Job: carry the lower end of a coil spring on a carrier's aluminium swing arm, and end the arm's upward travel against a rubber buffer inside the spring.

Zero is the arm's upper edge, 30 mm wide. A reamed 12 mm hole goes 15 mm down into it. The spring is 46 mm outside, of 6 mm wire, and 100 mm long as fitted under a bracket whose face is 104 mm up. The buffer, 30 mm in diameter, hangs from that bracket, and its end is 64 mm up with the arm at its lowest. The buffer must be touched once the arm has lifted this point by about 24 mm. By then the arm has tilted 14.4 degrees.

Up to 2.9 kN passes through spring and buffer together. Wet, gritty surroundings. 160 a year, eight on each carrier.

Everything about this part is round: hole, spring and buffer. It is turned from 6061 bar, from both ends, and is light on an arm that must follow the ground.

A 12.03 mm peg, 12 mm long, presses into the 12 mm hole and leaves 3 mm below it. The spring always pushes it home, so it needs no screw.

The flange is 4 mm thick, which fills the gap between the 104 mm of room and the 100 mm spring. At 48 mm in diameter it supports the whole 46 mm coil.

Above it, a 32 mm guide, 14 mm high, centres the spring's 34 mm bore with 1 mm to spare all round.

The tip has to stand 64 - 24 = 40 mm above the arm, so it rises 36 mm from the flange. A straight 32 mm post of that height would strike the coils as the arm tilts, since its end leans 9 mm to one side. It therefore tapers to 16 mm. Even the whole 2.9 kN on that end gives only about 14 MPa.

The model, in OpenSCAD:

```openscad
// Spring seat. z = 0 is the peg's lower end; the arm's upper edge lies at z = 12.

$fn = 96;

// diameter and length; the tip's from the flange. The spring keeps the peg home
seat_peg = [12.03, 12];
seat_flange = [48, 4];
seat_guide = [32, 14];
seat_tip = [16, 36];

flange_top = seat_peg[1] + seat_flange[1];

// outline (diameter, z)
seat = [
    [seat_peg[0] - 1, 0],
    [seat_peg[0], 0.5],
    seat_peg,
    [seat_flange[0], seat_peg[1]],
    [seat_flange[0], flange_top],
    [seat_guide[0], flange_top],
    [seat_guide[0], flange_top + seat_guide[1]],
    [seat_tip[0], flange_top + seat_tip[1]]
];

// The face that is revolved about z, from an outline (diameter, z).
module half_section(outside) {
    polygon([
        [0, outside[0][1]],
        for (p = outside) [p[0] / 2, p[1]],
        [0, outside[len(outside) - 1][1]]
    ]);
}

rotate_extrude() half_section(seat);
```
